A toy robot of about 200 g drives over paper and tabletops on two small wheels. Each needs a tyre that grips.

- Rim: 17 mm across, with a seat 3.2 mm wide. A ridge runs round its middle, 1.2 mm wide at the foot and 0.4 mm high.
- Rolling diameter once fitted: 20 to 20.5 mm.
- Fixed walls stand 1.1 mm inboard and 0.6 mm outboard of the seat's edges; the tyre must never touch them.
- Load: 16 N on one wheel when a child leans on the toy. Pushed by force, the wheel is locked and the tyre skids with up to 13 N.
- It must go on without glue and not mark the paper.
- 200,000 a year.

Grip on paper calls for a soft, rubbery material, and the numbers call for a fast process. TPE gives both: it is injection moulded like any plastic and stretches enough to come off the core over its own groove.

The bore is 16.6 mm on a 17 mm rim, so the tyre sits stretched by 2.4 % and needs no glue. A groove in the bore takes the rim's ridge and keeps the tyre from creeping sideways into either wall. That matters on the outside, where only 0.6 mm is free.

It is 3.2 mm wide, the full seat, and 20 mm across as moulded. Stretched on the rim, with 1.7 mm of rubber all round, it rolls at about 20.3 mm. Over the groove 1.3 mm remains. The tread's edges are rounded by 0.5 mm, so they don't catch when the toy turns.

The part in CadQuery (millimetres):

```python
"""Tyre."""

import cadquery as cq

WHEEL_D = 20
RIM_D = 17
TYRE_W = 3.2
BEAD_W = 1.2
BEAD_H = 0.4
TYRE_STRETCH = 0.2


def about(middle, size):
    return middle - size / 2, middle + size / 2


def bead(r, z):
    """The ridge round the rim that keeps the tyre from walking off either way."""
    low, high = about(z, BEAD_W)
    return [(r, low), (r + BEAD_H, low + 0.3), (r + BEAD_H, high - 0.3), (r, high)]


r = RIM_D / 2 - TYRE_STRETCH
tyre = (
    cq.Workplane("XZ")
    .polyline([(r, 0), (WHEEL_D / 2, 0), (WHEEL_D / 2, TYRE_W), (r, TYRE_W), *bead(r, TYRE_W / 2)[::-1]])
    .close()
    .revolve(360, (0, 0, 0), (0, 1, 0))
    .edges(cq.selectors.RadiusNthSelector(-1))
    .fillet(0.5)
)

result = tyre
```
